One of two hinged blades of a toy drone's rotor that turns anticlockwise seen from above. Origin on the hinge axis, x toward the tip, in mm; the rotor axis is at x −6.

- Hinge: a 3.1 post between two flat faces 1.85 apart. The blade swings freely so that it can be laid back for packing.
- Room: a guard rail crosses at x 58.
- Lift: 0.14 N per blade in hover at about 6,700 rpm, 0.25 N at full power; top speed 8,440 rpm.
- Drive: 2.9 mN·m continuous for the pair.
- It will strike walls and furniture, and should bend and recover instead of breaking.
- Dry use, indoors and out.
- 400,000 a year.

Striking furniture decides the material: PP bends and springs back where a stiffer, more brittle plastic would chip. It is also light, and at 8,440 rpm that counts. The blade weighs about 0.4 g, and its own pull on the hinge is some 9 N. The eye's two sides offer 5.2 mm², so they see about 1.7 MPa.

I make it 53 mm long, which leaves 5 mm to the guard rail. A large, slow rotor needs the least power for its lift. The blade is widest near the root, at about 13 mm, and narrows to 6 mm at the tip. Pitch falls from 17° to under 12°, because the tip moves faster. The section is a cambered aerofoil with a round nose, mostly 0.8 to 1.0 mm thick, and a 0.3 mm trailing edge.

The eye is 1.7 mm high, with 0.15 mm of play between the faces and 0.25 mm on the post. The mould's parting follows the twist, so two plates suffice.

CAD program (CadQuery, mm):

```python
"""Blade A."""

import math
import cadquery as cq

HINGE_D = 3.1
HINGE_PLAY = 0.25
EYE_R = 3.2
EYE_H = 1.7
BLADE_NOSE, BLADE_TAIL, BLADE_CAMBER = (0.28, 0.34), 0.3, 0.035  # round nose: length and half height, by the thickness; trailing edge
AEROFOIL = [(0.12, 0.9), (0.32, 1), (0.62, 1), (0.86, 0.82), (1, 0)]  # share of the chord, share of the thickness above the trailing edge's
BLADE_ROWS = [  # from the hinge; leading edge, trailing edge, pitch, thickness
    (3.4, 3.0, 3.0, 0, 1.5), (6, 3.3, 3.4, 6, 1.4), (9, 4.6, 5.6, 13, 1.15), (12.5, 5.7, 7.2, 17, 1.0), (17, 5.6, 7.0, 17, 0.92), (23, 5.2, 6.4, 16, 0.88),
    (30, 4.8, 5.7, 15, 0.85), (37, 4.3, 4.9, 14, 0.82), (44, 3.9, 4.1, 13, 0.8), (49, 3.5, 3.5, 12, 0.8), (53.2, 3.25, 3.05, 11.5, 0.8)]
BLADE_L, BLADE_TIP_R = 53.0, 2.6


def blade_line(x, lead, trail, pitch, thick):
    """Trailing edge, middle and leading edge of a section's mean line."""
    rise = math.tan(math.radians(pitch))
    middle, camber = (lead - trail) / 2, BLADE_CAMBER * (lead + trail) * min(pitch / 12, 1)
    return cq.Vector(x, -trail, -trail * rise), cq.Vector(x, middle, middle * rise + camber), cq.Vector(x, lead, lead * rise)


def blade_section(row):
    """An aerofoil on that line: a round nose, two curves and a thin trailing edge, which thickens toward the root."""
    (back, middle, front), chord, thick = blade_line(*row), row[1] + row[2], row[4]
    tail, bow = max(BLADE_TAIL, thick - 0.85), middle - (back + front) * 0.5
    stations = [(BLADE_NOSE[0] * thick / chord, BLADE_NOSE[1] * thick), *[(u, (tail + share * (thick - tail)) / 2) for u, share in AEROFOIL]]
    upper, lower = ([front + (back - front) * u + bow * (4 * u * (1 - u)) + cq.Vector(0, 0, way * half) for u, half in stations] for way in (1, -1))
    spacing = [math.sqrt(u) for u in (0.04, *[u for u, _ in AEROFOIL])]
    return cq.Wire.assembleEdges([
        cq.Edge.makeThreePointArc(lower[0], front, upper[0]),
        cq.Edge.makeSpline(upper, parameters=spacing),
        cq.Edge.makeLine(upper[-1], lower[-1]),
        cq.Edge.makeSpline(lower, parameters=spacing),
    ])


def make_blade_a():
    """Turns anticlockwise, seen from above."""
    neck, tip = BLADE_ROWS[0][0] + 0.5, BLADE_ROWS[-1][1] + 0.3
    blade = cq.Workplane(obj=cq.Solid.makeLoft([blade_section(row) for row in BLADE_ROWS]))
    trim = (
        cq.Workplane("XY")
        .workplane(offset=-6)
        .polyline([(0, -14), (BLADE_L - 12, -14), (BLADE_L - 6, -tip - 1.5), (BLADE_L, -tip + 0.9), (BLADE_L, tip - 0.6), (BLADE_L - 6, tip + 1.5),
                   (BLADE_L - 12, 14), (0, 14)])
        .close()
        .extrude(12)
        .edges("|Z and >X")
        .fillet(BLADE_TIP_R)
    )
    eye = (
        cq.Workplane("XY")
        .workplane(offset=-EYE_H / 2)
        .moveTo(0, -EYE_R)
        .lineTo(neck, -EYE_R)
        .lineTo(neck, EYE_R)
        .lineTo(0, EYE_R)
        .threePointArc((-EYE_R, 0), (0, -EYE_R))
        .close()
        .moveTo(0, 0)
        .circle((HINGE_D + HINGE_PLAY) / 2)
        .extrude(EYE_H)
    )
    return blade.intersect(trim).union(eye)


result = make_blade_a()
```
